In a robot's shoulder joint this shaft carries the motor's magnets and drives a strain wave gear, at 2,000 rpm and up to 1.5 N m. A 16 mm cable tube runs through it at a hundredth of its speed. Positions are in mm from the front bearing's rear face, positive toward the gear.

- Ball bearings 20 x 32 x 7: at 0 to 7 and -25 to -18.
- Magnet ring: bore 40, from -15.5 to -1.5, bonded, pushed on from the rear.
- Wave generator: 20 mm bore from 7 to 18.5, with a 0.4 mm flat from 11.6 on; a DIN 471 circlip follows.
- Seal lip: on 19 mm diameter, at about 25.
- Brake disc: 20 mm bore with the same flat, -35 to -30.
- Encoder disc: 19 mm bore, -43.5 to -40.5, against a shoulder.

The gear side is greased. Four per robot, 240 a year.

Two bearings, two flats and a cable tube leave little wall, so I take 42CrMo4, turn it and grind the seats. The bore is 17 mm, which leaves 0.5 mm round the tube. The wall is 1.5 mm under the bearings and 1 mm at the noses and the circlip groove.

The flats are the loaded spots. A 0.4 mm flat on 20 mm is 5.6 mm wide. Over 6.9 mm of length, 1.5 N m gives roughly 80 MPa at its edge, which suits this steel.

A drum of 39.96 mm fills the magnet ring and leaves room for adhesive. A 1 mm rim at its front end stops the ring as it is pushed on. Shoulders of 22.8 mm meet only the bearings' inner rings.

Both ends step down to 19 mm. The front nose carries the seal lip, and the rear one seats the encoder disc against its shoulder. The whole shaft is 70.5 mm long.

CAD program (CadQuery, mm):

```python
"""Rotor shaft 20. Its z runs toward the gear; the front bearing's rear face, the brief's datum, lies at z = -3."""

import math
import cadquery as cq

JOURNAL = 0.01
SPIGOT_PLAY = 0.01
SPLINE_SEAT = 8  # the gear's rigid ring starts here, and so does the front flat
BEARING_SEAT = 4
FLOOR, FLOOR_LIP, SPRING_H = 8, 1.6, 1.4
SHAFT_FLAT = 0.4
CUP_SEAL_W = 5
CUP_SEAL_AT = 4
BRAKE_H = 12
MOTOR_DISC_T = 3
DISC_GAP = 0.5
NOSE_END = DISC_GAP + MOTOR_DISC_T  # depth behind the brake


class Drive:
    def __init__(self, stack, winding, rotor_bore, shaft, bearing, spline_w):
        self.stack = stack
        self.winding = winding
        self.rotor_bore = rotor_bore
        self.shaft = shaft
        self.bearing = bearing  # name, outside, width
        self.spline_w = spline_w

    stack_top = property(lambda s: -s.winding - 1.5)
    stack_end = property(lambda s: s.stack_top - s.stack)
    floor_in = property(lambda s: s.stack_end - s.winding - 1.5)
    floor_out = property(lambda s: s.floor_in - FLOOR)
    rear_bearing = property(lambda s: s.floor_out + FLOOR_LIP + SPRING_H)
    brake_end = property(lambda s: s.floor_out - BRAKE_H)
    nose = property(lambda s: s.shaft - 1)  # both ends of the rotor shaft
    spline_top = property(lambda s: SPLINE_SEAT + s.spline_w)
    cup_seal_z = property(lambda s: s.spline_top + CUP_SEAL_AT)


SIZE_20 = Drive(stack=10, winding=5, rotor_bore=40, shaft=20, bearing=("6804", 32, 7), spline_w=7.5)


def broken(corners):
    """An outline (r, z) in which a corner (r, z, c) is chamfered by c."""
    out = []
    for k, (r, z, *c) in enumerate(corners):
        for other in (corners[k - 1], corners[(k + 1) % len(corners)]) if c else ():
            run = math.dist(other[:2], (r, z))
            out.append((r + (other[0] - r) * c[0] / run, z + (other[1] - z) * c[0] / run))
        out += [] if c else [(r, z)]
    return out


def circlip_groove(s):
    """Diameter and width, DIN 471."""
    return {20: (19, 1.3), 17: (16.2, 1.1), 15: (14.3, 1.1)}[s.shaft]


def journal_ends(s):
    return s.brake_end - DISC_GAP, s.cup_seal_z - 0.5


def shaft_outline(s):
    """The rear nose carries the motor's code disc against its shoulder; the cup's seal runs on the front one."""
    c, r, nose, drum = 0.3, (s.shaft + JOURNAL) / 2, (s.nose - SPIGOT_PLAY) / 2, s.rotor_bore / 2 - 0.02
    rear, front = s.rear_bearing + s.bearing[2], BEARING_SEAT - s.bearing[2]
    (groove, wide), (low, high), end, top = circlip_groove(s), journal_ends(s), s.brake_end - NOSE_END, s.cup_seal_z + CUP_SEAL_W - 0.5
    return [(s.shaft / 2 - 1.5, end), (nose, end, c), (nose, low), (r, low, 0.2), (r, rear), (r + 1.4, rear), (r + 1.4, s.stack_end - 2), (drum, s.stack_end - 2, c), (drum, s.stack_top + 2),
            (drum + 1.5, s.stack_top + 2), (drum + 1.5, s.stack_top + 3), (r + 1.4, s.stack_top + 3), (r + 1.4, front), (r, front), (r, s.spline_top), (groove / 2, s.spline_top),
            (groove / 2, s.spline_top + wide), (r, s.spline_top + wide), (r, high, 0.2), (nose, high), (nose, top, 0.5), (s.shaft / 2 - 1.5, top)]


def shaft_flats(s):
    """From z to z: one drives the wave generator, the other the brake disc."""
    low, high = journal_ends(s)
    return (SPLINE_SEAT, high), (low, s.floor_out - 1)


s = SIZE_20

shaft = cq.Workplane("XZ").polyline(broken(shaft_outline(s))).close().revolve(360, (0, 0, 0), (0, 1, 0))
for z0, z1 in shaft_flats(s):
    shaft = shaft.cut(
        cq.Workplane("XY", origin=(s.shaft / 2 - SHAFT_FLAT, 0, z0))
        .box(2, s.shaft, z1 - z0, centered=(False, True, False))
    )

result = shaft
```
